The upper housing of a servo carries the frame mounting, the upper gear supports and the travel stops. Zero is the metal case's upper rim (40.5 x 20.2 mm), z up, x from the body's centre.

- Frame: face at z = 6.1, opening 41 x 21 mm, M3 screws on 49 x 10 mm.
- Gear deck: 38.78 x 18.48 mm over its pads, top at z = 1.6, to be centred and clamped.
- Case screws: 2 mm, thread-forming, at x = ±17.8, y = ±7.65, ending at z = 7.8.
- Fixed 2 mm pins at x = -10.6 (to z = 17) and x = -1 (to z = 16.8, in a 4 x 1.6 mm bush). Their gears end at z = 14.7 and 14.6.
- Wheel round x = -1: radius 7.7 mm, up to z = 14.4. Wheel round x = -10.6: radius 8 mm, z = 4.3 to 5.7. Wheel on the output shaft: radius 8.65 mm, z = 6.4 to 11.2.
- Output at x = 10.25: 6 mm shaft, 6 x 10 x 3 mm bearing from z = 14.9, 130 N radial.
- Stop pin: 2 mm, orbiting at 5.5 mm radius, z = 11.2 to 13.6, neutral toward +x. Stop it at ±95 degrees against 167 N.

Dusty air; 100,000 a year.

So many seats facing one way suit a single moulding, here PA6-GF30, parted under the ears and with every socket along the pull.

The ears are 2.5 mm thick, with oblong holes of 5 x 4.3 mm that pass the frame's M3 screws with 0.4 mm to spare. Walls are about 1 mm and the roof 1.2 mm, cored out above the wheel round x = -1.

The deck's seat is 38.7 x 18.4 mm, 0.04 mm tight on each pad, and 0.04 mm shallow so that it clamps. The case screws get about 6 mm of thread in the corner fillings.

The bearing presses into a 9.95 mm seat. Above it a 6.3 mm hole makes a close dust lip round the shaft. The pins end in 6 mm sockets, one moulded round its bush.

Two buttresses, 2.8 mm thick, hang from the roof on either side of the output. Their faces meet the stop pin at 95 degrees, and a 10.2 mm gap between them leaves the shaft free.

The part in CadQuery (millimetres):

```python
"""Top cover. Here z runs from the servo's bottom face, so the brief's zero, the metal case's upper rim, is at HIGH_SEAM."""

import math
import cadquery as cq

LENGTH, WIDTH, CORNER = 40.5, 20.2, 0.6
HIGH_SEAM = 21.5
DRAFT, EDGE_R, ROOT_R = 0.6, 0.2, 0.5
RIM = 0.9
REBATE_R = 1.55
CRUSH = 0.04
LEAD_IN = 0.3
SCREW_X, SCREW_Y = 17.8, 7.65
SCREWS = [(i * SCREW_X, j * SCREW_Y) for i in (-1, 1) for j in (-1, 1)]
SCREW_PILOT = 1.7
EAR_Z, EAR_T, EAR_SPAN, EAR_TIP_W, EAR_R = 27.6, 2.5, 57, 19.6, 2
FLARE = 0.12  # the cover is widest at its parting line, under the ears
MOUNT_X, MOUNT_Y, MOUNT_D, MOUNT_L = 49.5, 9.5, 4.3, 5  # the oblong holes pass M3 screws on the 49 x 10 of a standard-size servo bay
MOUNT_SLOT, MOUNT_BLEND = 2.5, 0.8
EAR_HOLE_X, EAR_HOLE_D, EAR_HOLE_DEEP = 25.5, 2.4, 1.6
SHOULDER_Z, SHOULDER_BEVEL = 36.3, 0.8
PAD_X, PAD_L, PAD_W, PAD_Z = -9, 12.8, 18.9, 38
DOME_D, DOME_Z = 19.3, 39
BRIDGE_W, COLLAR_D, COLLAR_Z, SOCKET_TOP = 18, 13, 40.5, 39.6
WALL, ROOF, CEILING_Z, CORNER_FILL, PILOT_Z = 1, 1.2, 35.3, 5.4, 35
THIRD_WHEEL = 0.4, 37, -0.2  # module, teeth, shift
PIN_CENTRES = 0.3 * (12 + 52) / 2
OUTPUT_CENTRES = 0.5 * (12 + 33) / 2
OUTPUT_X = LENGTH / 2 - 10
CENTRE_X = OUTPUT_X - OUTPUT_CENTRES
END_X = CENTRE_X - PIN_CENTRES
DECK_Z = HIGH_SEAM + 1.6
FIRST_PINION_Z = (24, 27.5)
SECOND_PINION_Z = (29.4, 36.2)
THIRD_PINION_Z = (27.6, 36.1)
OUTPUT_WHEEL_Z = 27.9, 32.7
END_FLOAT = 0.1
PIN_BORE = 2.02
CENTRE_PIN_L = 16
END_PIN_L = 12
END_PIN_Z = 26.5
BUSH_D, BUSH_BORE, BUSH_L, SOCKET_D, SOCKET_Z = 4, 2.01, 1.6, 6, SECOND_PINION_Z[1] + END_FLOAT
LOW_BUSH_Z, HIGH_BUSH_Z = FIRST_PINION_Z[0] - END_FLOAT - BUSH_L, THIRD_PINION_Z[1] + END_FLOAT
GEAR_ROOM = 0.3
PIN_FLOAT = 0.2
NYLON_PRESS = 0.05
BEARING_BORE, BEARING_D, BEARING_W = 6, 10, 3  # MR106ZZ
OUTER_RING_BORE = 8.8
HIGH_BEARING_Z = 36.4
BEARING_FLOAT = 0.2
LIP_GAP = 0.15
STOP_PIN_D = 2
TRAVEL, STOP_R, STOP_L, STOP_GAP, STOP_Z = 95, 5.5, 2.8, 10.2, OUTPUT_WHEEL_Z[1] + BEARING_FLOAT + GEAR_ROOM


def level(z):
    return cq.Workplane("XY", origin=(0, 0, z))


def tip_d(module, teeth, shift):
    return module * (teeth + 2 * shift + 2)


def rounded(length, width, radius):
    return cq.Sketch().rect(length, width).vertices().fillet(radius)


def cylinder(x, low, high, diameter):
    return level(low).center(x, 0).circle(diameter / 2).extrude(high - low)


def cone(x, low, high, low_r, high_r):
    return cq.Workplane(obj=cq.Solid.makeCone(low_r, high_r, high - low, cq.Vector(x, 0, low), cq.Vector(0, 0, 1)))


stop_x = OUTPUT_X + STOP_R * math.cos(math.radians(TRAVEL)) - STOP_PIN_D / 2
seat_z = DECK_Z - CRUSH

cover = (
    level(EAR_Z)
    .placeSketch(rounded(LENGTH + 2 * FLARE, WIDTH + 2 * FLARE, CORNER))
    .extrude(SHOULDER_Z - EAR_Z, taper=DRAFT)
    .faces(">Z")
    .edges()
    .fillet(EDGE_R)
)

# bevel at the -x end
bevel = (
    cq.Workplane("XY")
    .box(SHOULDER_BEVEL, 2 * WIDTH, SHOULDER_BEVEL)
    .rotate((0, 0, 0), (0, 1, 0), 45)
    .translate((-LENGTH / 2, 0, SHOULDER_Z))
)
cover = cover.cut(bevel)

root_x, root = LENGTH / 2 - CORNER, WIDTH / 2 + FLARE
ear = (
    cq.Sketch()
    .polygon([
        (root_x, -root),
        (EAR_SPAN / 2, -EAR_TIP_W / 2),
        (EAR_SPAN / 2, EAR_TIP_W / 2),
        (root_x, root),
        (root_x, -root),
    ])
    .vertices(">X")
    .fillet(EAR_R)
)
ears = level(EAR_Z).placeSketch(ear).extrude(EAR_T, taper=1)
cover = cover.union(ears).union(ears.mirror("YZ"))

# skirt
skirt = level(HIGH_SEAM).placeSketch(rounded(LENGTH, WIDTH, CORNER)).extrude(EAR_Z - HIGH_SEAM, taper=-DRAFT)
cover = cover.union(skirt)

mounts = (
    level(EAR_Z)
    .rarray(MOUNT_X, MOUNT_Y, 2, 2)
    .slot2D(MOUNT_L, MOUNT_D)
    .extrude(EAR_T)
    .union(
        level(EAR_Z)
        .rarray(MOUNT_X + MOUNT_L, MOUNT_Y, 2, 2)
        .rect(MOUNT_L, MOUNT_SLOT)
        .extrude(EAR_T)
    )
    .edges("|Z")
    .filter(lambda e: MOUNT_X / 2 + 1 < abs(e.Center().x) < EAR_SPAN / 2)
    .fillet(MOUNT_BLEND)
)
cover = cover.cut(mounts)
for x in (-EAR_HOLE_X, EAR_HOLE_X):
    cover = cover.cut(cylinder(x, EAR_Z, EAR_Z + EAR_HOLE_DEEP, EAR_HOLE_D))

# raised roof
pad = (
    cq.Sketch()
    .push([(PAD_X, 0)])
    .rect(PAD_L, PAD_W)
    .reset()
    .vertices()
    .fillet(CORNER)
    .reset()
    .push([((PAD_X + OUTPUT_X) / 2, 0)])
    .rect(OUTPUT_X - PAD_X, BRIDGE_W)
    .reset()
    .clean()
)
cover = (
    cover.union(level(SHOULDER_Z).placeSketch(pad).extrude(PAD_Z - SHOULDER_Z, taper=1))
    .union(cone(OUTPUT_X, SHOULDER_Z, DOME_Z, DOME_D / 2, DOME_D / 2 - 0.05))
    .union(cone(OUTPUT_X, SHOULDER_Z, COLLAR_Z, COLLAR_D / 2 + 0.2, COLLAR_D / 2))
)

# seat that centres and clamps the deck
seat = (
    level(HIGH_SEAM)
    .placeSketch(rounded(LENGTH - 2 * RIM, WIDTH - 2 * RIM, REBATE_R))
    .extrude(seat_z - HIGH_SEAM)
)
mid_x, mid_y = (LENGTH - RIM) / 2, (WIDTH - RIM) / 2  # middle of the rim
cover = (
    cover.cut(seat)
    .faces("<Z")
    .edges(cq.selectors.BoxSelector((-mid_x, -mid_y, HIGH_SEAM - 0.1), (mid_x, mid_y, HIGH_SEAM + 0.1)))
    .chamfer(EDGE_R)
)

# gear room
room = (
    cq.Sketch()
    .rect(LENGTH - 2 * WALL, WIDTH - 2 * WALL)
    .vertices()
    .chamfer(CORNER_FILL)
    .reset()
    .vertices()
    .fillet(2)
)
cover = cover.cut(
    level(seat_z)
    .placeSketch(room)
    .extrude(CEILING_Z - seat_z, taper=DRAFT)
    .faces(">Z")
    .edges()
    .fillet(ROOT_R)
)

# buttresses that end the travel and bear the stall
stop_w = (WIDTH - 2 * WALL - STOP_GAP) / 2
stop_y = (STOP_GAP + stop_w) / 2
stops = (
    cq.Sketch()
    .push([(stop_x - STOP_L / 2, -stop_y), (stop_x - STOP_L / 2, stop_y)])
    .rect(STOP_L, stop_w)
    .reset()
)
cover = cover.union(level(CEILING_Z).placeSketch(stops).extrude(STOP_Z - CEILING_Z, taper=DRAFT))

# the roof is cored round the buttresses and clears the third wheel
core = (
    level(CEILING_Z)
    .center(PAD_X - PAD_L / 2 + ROOF, 0)
    .box(
        OUTPUT_X - PAD_X + PAD_L / 2 - ROOF,
        BRIDGE_W - 2 * ROOF,
        PAD_Z - ROOF - CEILING_Z,
        centered=(False, True, False),
    )
    .edges("|Z")
    .fillet(1)
    .union(cylinder(CENTRE_X, CEILING_Z, PAD_Z - ROOF, tip_d(*THIRD_WHEEL) + 2 * GEAR_ROOM))
    .union(cylinder(OUTPUT_X, CEILING_Z, DOME_Z - ROOF, DOME_D - 2 * ROOF - 0.6))
    .cut(level(CEILING_Z).placeSketch(stops).extrude(DOME_Z - ROOF - CEILING_Z))
)
cover = cover.cut(core)

# sockets of the gear pins
for x in (END_X, CENTRE_X):
    cover = cover.union(cone(x, SOCKET_Z, SOCKET_TOP, SOCKET_D / 2, SOCKET_D / 2 - 0.1))
cover = (
    cover.cut(cylinder(CENTRE_X, SOCKET_Z, HIGH_BUSH_Z + BUSH_L, BUSH_D))
    .cut(cylinder(CENTRE_X, SOCKET_Z, LOW_BUSH_Z + CENTRE_PIN_L + PIN_FLOAT, BUSH_BORE))
    .cut(cylinder(END_X, SOCKET_Z, END_PIN_Z + END_PIN_L + PIN_FLOAT, PIN_BORE))
    .cut(cone(END_X, SOCKET_Z, SOCKET_Z + EDGE_R, PIN_BORE / 2 + EDGE_R, PIN_BORE / 2))
)

# seat of the upper bearing
seat_r = (BEARING_D - NYLON_PRESS) / 2
cover = (
    cover.union(cylinder(OUTPUT_X, HIGH_BEARING_Z, DOME_Z - 0.5, BEARING_D + 2 * ROOF))
    .cut(cylinder(OUTPUT_X, HIGH_BEARING_Z, HIGH_BEARING_Z + BEARING_W, 2 * seat_r))
    .cut(cone(OUTPUT_X, HIGH_BEARING_Z, HIGH_BEARING_Z + LEAD_IN, seat_r + LEAD_IN, seat_r))
    .cut(cylinder(OUTPUT_X, HIGH_BEARING_Z, HIGH_BEARING_Z + BEARING_W + BEARING_FLOAT, OUTER_RING_BORE))
    .cut(cylinder(OUTPUT_X, HIGH_BEARING_Z, COLLAR_Z, BEARING_BORE + 2 * LIP_GAP))  # dust lip round the plain journal
)

# pilot holes of the case screws
pilots = level(seat_z).pushPoints(SCREWS).circle(SCREW_PILOT / 2 + 0.03).extrude(PILOT_Z - seat_z, taper=DRAFT)
cover = cover.cut(pilots)

result = cover
```
